Each landing skid of a small drone is a pair of parallel bars that run fore and aft through a plastic foot. This part is one bar. Measure from the middle of the foot.

The foot's bore is 7.1 mm across and reaches 28 mm each way. A 2 mm spring pin, gripped by the foot, crosses the bore horizontally at the middle and must stop the bar from sliding or turning. Rubber caps with 6.5 mm bores, 9 mm deep, push onto both ends.

The bar must reach at least 170 mm each way so that the aircraft doesn't tip, and no more than 210 mm. In the worst landing one end takes 40 N upward. It must not stay bent. It lies on wet grass, and mass counts. The need is 1,200 a year.

The foot's bore sets a 7 mm outside diameter, which also stretches the caps' 6.5 mm bores so that they grip. I choose a length of 380 mm, or 190 mm each way, 20 mm more than the least allowed.

The end then overhangs the foot by 190 − 28 = 162 mm. With a 0.6 mm wall the second moment of area is 62.3 mm⁴, and 40 N gives 40 × 162 × 3.5 / 62.3 = 364 MPa. Common 6061-T6 yields at about 276 MPa and would stay bent. 7075-T6 yields at about 503 MPa, so the tube is that alloy, at 13 g.

It is sawn from stock, cross-drilled once at the middle and anodised against wet grass. The 2.2 mm hole lets the pin pass and leaves its grip to the foot. Being horizontal, the hole lies where vertical bending stress is lowest.

The part in build123d (millimetres):

```python
"""Skid tube. Its axis is z, from one end at z = 0; the middle of the foot is at z = SKID_L / 2, and x is horizontal."""

from build123d import *

SKID_L = 380
SKID_D = 7
SKID_WALL = 0.6
SKID_PIN_HOLE = 2.2
LOW = (Align.CENTER, Align.CENTER, Align.MIN)


def aim(point, way):
    """At a point, with z along way."""
    return Location(Plane(origin=point, z_dir=way))


def tube(d, wall, length):
    with BuildPart() as stock:
        Cylinder(d / 2, length, align=LOW)
        Cylinder(d / 2 - wall, length, align=LOW, mode=Mode.SUBTRACT)
    return stock.part


with BuildPart() as skid:
    add(tube(SKID_D, SKID_WALL, SKID_L))
    with Locations(aim((0, 0, SKID_L / 2), (1, 0, 0))):
        Hole(SKID_PIN_HOLE / 2)

result = skid.part
```
